Design the piece that closes a gear pump's front, mounts it on a bell housing and holds its shaft seal. From the mounting face (z = 0, origin at the middle of the hole pattern), the bell housing offers a 25.4 mm bore at y = 9.75 mm and needs four 7.5 mm holes on 52.4 x 71.9 mm; on that bore's axis run a 10 mm shaft, its 18 x 6 mm seal under 2 bar with an 18 mm circlip, and a coupling hub that starts 3.5 mm in front of the face. Behind sits a 65 x 70 mm pump body with 4 mm pins standing out 5 mm at y = ±30.5 mm, clamped by M8 bolts at x, y = ±20 mm, each pulling 13.75 kN, whose 13 mm hexagon heads, 5.3 mm high, must neither turn nor touch the bell housing; parting force reaches 33 kN, and the yearly need is 20,000.

The bolt heads decide the material. Each presses on about 49 mm², so 13.75 kN gives 280 MPa. Gravity die-cast A356 bears that in temper T6, and casting forms the head pockets too.

Those hexagon pockets taper to 13.3 mm across flats at the floor, which stops a 13 mm head from turning. They are 7.5 mm deep, so the heads stay 2.2 mm below the mounting face, with 8.5 mm of the 16 mm flange under them.

The pilot is 25.37 mm across and 3.3 mm high, short enough to clear the hub. It is turned in one chucking with the 18 mm seal bore, which keeps the seal concentric with the pump's location. The circlip groove lies inside the pilot and leaves 3.2 mm of wall. Pin holes of 4.03 mm let the flange slide onto the pins.

The part in CadQuery (millimetres):

```python
"""Front flange."""

from math import cos, radians, tan
import cadquery as cq

CAST_STOCK = 1
DRAFT, CORE_DRAFT = 1.5, 2
FLANGE_W, FLANGE_H, FLANGE_T, FLANGE_R = 67, 86.5, 16, 7
WAIST_W, WAIST_H = 65.2, 40
MOUNT_X, MOUNT_Y, MOUNT_D = 52.4, 71.9, 7.5
SHAFT_Y = MOUNT_Y / 2 - 26.2
PILOT_D, PILOT_H, COLLAR_D = 25.37, 3.3, 27.4
FIELD_CORNERS, FIELD_DEPTH = [(19, 0), (24.4, 9), (24.4, 17), (15, 29.2)], 2  # a quarter of the sunk field
HEX_AF, HEX_DEPTH = 13.9, 7.5
NOTCH_DEPTH, END_NOTCH_W, END_NOTCH_Y = 5, 12.8, 32
SIDE_NOTCH_W, SIDE_NOTCH_X, SIDE_NOTCH_Y = 8.6, 28.3, 13
SEAL_D, SEAL_W = 18, 6  # radial shaft seal 10 x 18 x 6
SEAL_LEAD, SEAL_LEAD_L = 0.3, 0.8  # ISO 6194 lead-ins, at the mouth and again behind the groove
CLIP_Z, CLIP_GROOVE_D, CLIP_GROOVE_W = -1.7, 19, 1.1  # DIN 472 groove for an 18 bore
SEAL_Z = CLIP_Z + CLIP_GROOVE_W
SEAL_FLOOR_Z = SEAL_Z + SEAL_W + 0.3  # room for a wide seal behind the circlip
SHAFT_HOLE_D = 12
BOLT_PITCH = 40
BOLT_HOLE_D = 8.5
DOWEL_Y = 30.5
DOWEL_D = 4
DOWEL_HOLE_L = 6
DOWEL_SLIP = DOWEL_D + 0.03
SHAFTS = [(0, SHAFT_Y), (0, -SHAFT_Y)]
DOWELS = [(0, DOWEL_Y), (0, -DOWEL_Y)]
BOLTS = [(x * BOLT_PITCH / 2, y * BOLT_PITCH / 2) for x, y in ((1, 1), (-1, 1), (-1, -1), (1, -1))]
MOUNTS = [(x * MOUNT_X / 2, y * MOUNT_Y / 2) for x, y in ((1, 1), (-1, 1), (-1, -1), (1, -1))]


def four_ways(quarter):
    """A closed outline from its first quarter, symmetric about both axes."""
    half = quarter + [(-x, y) for x, y in reversed(quarter) if x]
    return half + [(x, -y) for x, y in reversed(half) if y] + quarter[:1]


def within(y):
    """Selects what lies less than y from the X axis."""
    return cq.selectors.BoxSelector((-FLANGE_W, -y, -1), (FLANGE_W, y, 1))


def turned(profile):
    """A solid of revolution about Z from (radius, z) corners."""
    return cq.Workplane("XZ").polyline(profile).close().revolve(360, (0, 0, 0), (0, 1, 0))


def blind_hole(d, depth, mouth=0.3):
    """A drilled hole going down from z = 0, with its chamfer and its 140 degree point."""
    r = d / 2
    return turned([(0, 0), (r + mouth, 0), (r, -mouth), (r, -depth), (0, -depth - r * tan(radians(20)))])


def pocket(sketch, top, depth, angle, floor_r):
    """What a die core takes out: the sketch from z = top on, drafted, with a rounded floor."""
    return (
        cq.Workplane("XY", origin=(0, 0, top))
        .placeSketch(sketch)
        .extrude(depth, taper=angle)
        .faces(">Z")
        .edges()
        .fillet(floor_r)
    )


def flange_casting():
    """Gravity die casting; the mounting face is z = 0."""
    front, back = -CAST_STOCK, FLANGE_T + CAST_STOCK
    field = (
        cq.Sketch()
        .polygon(four_ways(FIELD_CORNERS))
        .vertices(within(10))
        .fillet(6)
        .reset()
        .vertices(-within(16))
        .fillet(2)
        .reset()
    )
    notches = (
        cq.Sketch()
        .push([(0, END_NOTCH_Y + 10), (0, -END_NOTCH_Y - 10)])
        .slot(20 - END_NOTCH_W, END_NOTCH_W, 90)
        .reset()
        .push([(x * (SIDE_NOTCH_X + 10), y * SIDE_NOTCH_Y) for x in (-1, 1) for y in (-1, 1)])
        .slot(20 - SIDE_NOTCH_W, SIDE_NOTCH_W)
        .reset()
    )
    sunk = pocket(field, front, FIELD_DEPTH + CAST_STOCK, 8, 1)
    notch_cores = pocket(notches, front, NOTCH_DEPTH + CAST_STOCK, CORE_DRAFT, 0.8)
    r, bore = COLLAR_D / 2, SEAL_D / 2 - CAST_STOCK
    collar = turned([(0, front - PILOT_H), (r - 0.3, front - PILOT_H), (r + 0.1, FIELD_DEPTH - 0.5), (r + 0.7, FIELD_DEPTH), (0, FIELD_DEPTH)])
    hole, seat = SHAFT_HOLE_D / 2 - CAST_STOCK, SEAL_FLOOR_Z - CAST_STOCK
    shaft_core = turned([(0, front - PILOT_H), (bore, front - PILOT_H), (bore - 0.3, seat), (hole, seat), (hole - 0.4, back), (0, back)])
    outline = (
        cq.Sketch()
        .polygon(four_ways([(WAIST_W / 2, WAIST_H / 2), (FLANGE_W / 2, WAIST_H / 2 + 1.5), (FLANGE_W / 2, FLANGE_H / 2)]))
        .vertices(-within(WAIST_H))
        .fillet(FLANGE_R)
        .reset()
        .vertices(within(WAIST_H / 2 + 2))
        .fillet(1.5)
        .reset()
    )

    def notch_rim(edge):
        """Whether an edge is where a notch runs out through the side of the flange."""
        c = edge.Center()
        at_side = abs(c.x) > WAIST_W / 2 - 0.6 or abs(c.y) > FLANGE_H / 2 - 0.6
        return at_side and 0 < c.z < NOTCH_DEPTH + 0.5

    flange = (
        cq.Workplane(cq.Plane((0, 0, back), (1, 0, 0), (0, 0, -1)))
        .placeSketch(outline)
        .extrude(back - front, taper=DRAFT)
        .cut(notch_cores)
        .edges()
        .filter(notch_rim)
        .fillet(0.6)
        .cut(sunk)
        .union(collar.translate((*SHAFTS[0], 0)))
        .cut(shaft_core.translate((*SHAFTS[0], 0)))
    )
    # Hexagon pockets keep the bolts from turning
    hexagons = (
        cq.Workplane("XY", origin=(0, 0, front))
        .pushPoints(BOLTS)
        .polygon(6, HEX_AF / cos(radians(30)))
        .extrude(HEX_DEPTH + CAST_STOCK, taper=CORE_DRAFT)
    )
    return flange.cut(hexagons)


pilot, bore, groove, seat = PILOT_D / 2, SEAL_D / 2, CLIP_GROOVE_D / 2, SEAL_FLOOR_Z
turning = turned([(0, -PILOT_H - 1), (FLANGE_H, -PILOT_H - 1), (FLANGE_H, 0), (pilot, 0), (pilot, 0.6 - PILOT_H), (pilot - 0.6, -PILOT_H),
                  (bore + SEAL_LEAD, -PILOT_H), (bore, SEAL_LEAD_L - PILOT_H), (bore, CLIP_Z), (groove, CLIP_Z), (groove, SEAL_Z),
                  (bore + SEAL_LEAD, SEAL_Z), (bore, SEAL_Z + SEAL_LEAD_L), (bore, seat),
                  (SHAFT_HOLE_D / 2, seat), (SHAFT_HOLE_D / 2, FLANGE_T + 1), (0, FLANGE_T + 1)])
back_stock = cq.Workplane("XY", origin=(0, 0, FLANGE_T)).rect(2 * FLANGE_W, 2 * FLANGE_H).extrude(2 * CAST_STOCK)
casting, dowel_hole = flange_casting(), blind_hole(DOWEL_SLIP, DOWEL_HOLE_L)
flange = (
    casting.cut(turning.translate((*SHAFTS[0], 0)))
    .cut(back_stock)
    .faces(">Z")
    .workplane(origin=(0, 0, FLANGE_T))
    .pushPoints(MOUNTS)
    .hole(MOUNT_D)
    .pushPoints(BOLTS)
    .hole(BOLT_HOLE_D)
)
for x, y in DOWELS:
    flange = flange.cut(dowel_hole.translate((x, y, FLANGE_T)))

result = flange
```
